- Joins the upper and lower body shells of a small aircraft from inside, along the right-hand seam, and guides the battery onto its plug.
- Datum: x forward, y from the centre line, z up.
- The seam runs from x = −660 to −436. Its height is z = 99 up to x = −490, then climbs aft to 126 at x = −660.
- The shells' inner faces at the seam lie at y = 30 (x = −660), 36 (−590), 41 (−510) and 43.4 (−436). Allow 0.1 mm for adhesive.
- A bulkhead from x = −568 to −562 has a notch there, 13.2 mm high and 1.3 mm deep inside the adhesive.
- The battery is 66 mm wide and weighs 2.8 kg. Its sides are flat from z = 89 to 131 and rounded below that. It is lowered in, then slides 12 mm aft until its rear face is at x = −559, and must arrive centred within 0.5 mm. A mirrored strip on the left seam guides its other side.
- 300 a year.

The strip has to follow a curved wall and a seam that bends, and carry a guide on one face. Sintered PA12 gives all of that in one piece, without a tool.

It laps 6 mm onto each shell, so it is 12 mm high. At 1.2 mm thick it passes the bulkhead's notch with 0.1 mm to spare.

The guide is a 3.5 mm thick wedge at z = 108, where the battery's side is flat. Its straight land runs from x = −557 to −546 at y = 33.3, which leaves 0.3 mm beside the battery. Ahead of that it slopes outward by 5 mm over 13 mm and nearly runs out into the strip. A battery lowered in off-centre meets the wedge with its rounded lower edge and is pushed across, before it slides aft onto its plug.

The model, in CadQuery:

```python
"""Right seam strip. Here y runs to the left, so the strip lies at negative y; the brief gives y as a distance from the centre line."""

import math
import cadquery as cq

GLUE = 0.1  # bond line under a skin
THICK_PLY = 6
WING_Z = 102  # chord plane at the centre line
ANHEDRAL = 4
SHELL = 1.0
SEAM_STRIP = (-660, -436)
STRIP_LAP = 6
STRIP_THICK = 1.2
FUSELAGE = [
    (-764, 20, 115, 155, 2.0, 2.0),
    (-730, 25, 109, 161, 2.2, 2.2),
    (-672, 30, 96, 164, 2.6, 2.5),
    (-590, 37, 77, 165, 3.1, 3.0),
    (-510, 42, 57, 163, 3.6, 3.6),
    (-400, 45, 36, 158, 3.8, 3.6),
    (-260, 46, 26, 151, 3.8, 3.4),
    (-130, 46, 26, 143, 3.5, 3.3),
    (-50, 47, 28, 134, 2.9, 2.9),
    (0, 47, 29, 128, 2.3, 2.4),
]
RAMP_START, RAMP_SLOPE, LEAN = -490, 0.155, 2  # the shells' seam climbs to the tail; draft beside it
BATTERY_BULKHEAD = -565
CELL, CELLS, SLEEVING, BUSBARS = (21.4, 70.6), (4, 3, 3), 0.9, 3.6  # a 21700 cell; how many lie along, across and up; the pack's wall
BATTERY_SIZE = (CELLS[0] * CELL[1] + BUSBARS, *(count * CELL[0] + 2 * SLEEVING for count in CELLS[1:]))
BATTERY_PAD = (44, 8, 3)
BATTERY_REAR = BATTERY_BULKHEAD + THICK_PLY / 2 + BATTERY_PAD[2]
PROP_Z = 135


def tan(angle):
    return math.tan(math.radians(angle))


def parting_z(x, y):
    return WING_Z + RAMP_SLOPE * max(RAMP_START - x, 0) - abs(y) * tan(ANHEDRAL)


def last_at(values, limit):
    """The index of the last of the rising values that is not above the limit."""
    return sum(value <= limit for value in values) - 1


def fuselage_row(x):
    """The row at x, on curves through the table that never overshoot it."""
    rates = [[(v - u) / (b[0] - a[0]) for u, v in zip(a, b)] for a, b in zip(FUSELAGE, FUSELAGE[1:])]
    slopes = [rates[0], *([2 * p * q / (p + q) if p * q > 0 else 0 for p, q in zip(a, b)] for a, b in zip(rates, rates[1:])), rates[-1]]
    k = min(max(last_at([row[0] for row in FUSELAGE], x), 0), len(rates) - 1)
    h = FUSELAGE[k + 1][0] - FUSELAGE[k][0]
    t = (x - FUSELAGE[k][0]) / h
    row = [(1 + 2 * t) * (1 - t) ** 2 * a + t * (1 - t) ** 2 * h * p + t * t * (3 - 2 * t) * b + t * t * (t - 1) * h * q for a, b, p, q in zip(FUSELAGE[k], FUSELAGE[k + 1], slopes[k], slopes[k + 1])]
    return *row, min(parting_z(x, row[1]), PROP_Z)


def arch(row, side, inset):
    """The upper or lower half of a cross-section."""
    x, half, belly, crown, upper, lower, mid = row
    half, high, power = half - inset, (crown if side > 0 else belly) - mid - side * inset, upper if side > 0 else lower
    lean, turns = abs(high) * tan(LEAN), [k * math.pi / 200 for k in range(201)]
    rise = [abs(math.sin(t)) ** (2 / power) if 0 < k < 200 else 0 for k, t in enumerate(turns)]
    fine = [cq.Vector(x, (half - lean * r) * math.copysign(abs(math.cos(t)) ** (2 / power), math.cos(t)), mid + high * r) for t, r in zip(turns, rise)]
    run = [0]
    for a, b in zip(fine, fine[1:]):
        run.append(run[-1] + (b - a).Length)
    step = run[-1] / 14
    spots = [(last_at(run, step * k), step * k) for k in range(1, 14)]
    points = [fine[0], *(fine[i] + (fine[i + 1] - fine[i]) * ((s - run[i]) / (run[i + 1] - run[i])) for i, s in spots), fine[-1]]
    ways = [cq.Vector(0, -lean, way * high).normalized() * step for way in (1, -1)]
    return cq.Edge.makeSpline(points, tangents=ways, parameters=[float(k) for k in range(len(points))], scale=False)


def stations(start, end):
    count = max(round(abs(end - start) / 22), 3)
    return [start + (end - start) * k / count for k in range(count + 1)]


def ring(row, inset):
    return cq.Wire.assembleEdges([arch(row, 1, inset), arch(row, -1, inset)])


def fuselage_length(start, end, inset):
    return cq.Workplane(obj=cq.Solid.makeLoft([ring(fuselage_row(x), inset) for x in stations(start, end)]))


def seam_band(x0, x1, lap):
    """The side view of the shells' seam behind the wing."""
    xs = [x for x in (x0, RAMP_START, x1) if x0 <= x <= x1]
    return [(x, fuselage_row(x)[-1] + way * lap) for way in (-1, 1) for x in xs[::way]]


def make_left_seam_strip():  # both shells lap on it; its wedge centres the battery on its plug
    guide = BATTERY_SIZE[1] / 2 + 0.3
    wedge = (
        cq.Workplane("XY", origin=(BATTERY_REAR, guide, fuselage_row(BATTERY_REAR + 14)[-1]))
        .polyline([(2, 0), (13, 0), (26, 5), (26, 10), (2, 10)])
        .close()
        .extrude(3.5)
    )
    return (
        cq.Workplane("XZ")
        .polyline(seam_band(*SEAM_STRIP, STRIP_LAP))
        .close()
        .extrude(-50)
        .cut(fuselage_length(SEAM_STRIP[0] - 4, SEAM_STRIP[1] + 4, SHELL + GLUE + STRIP_THICK))
        .union(wedge)
        .intersect(fuselage_length(SEAM_STRIP[0] - 4, SEAM_STRIP[1] + 4, SHELL + GLUE))
    )


result = make_left_seam_strip().mirror("XZ")
```
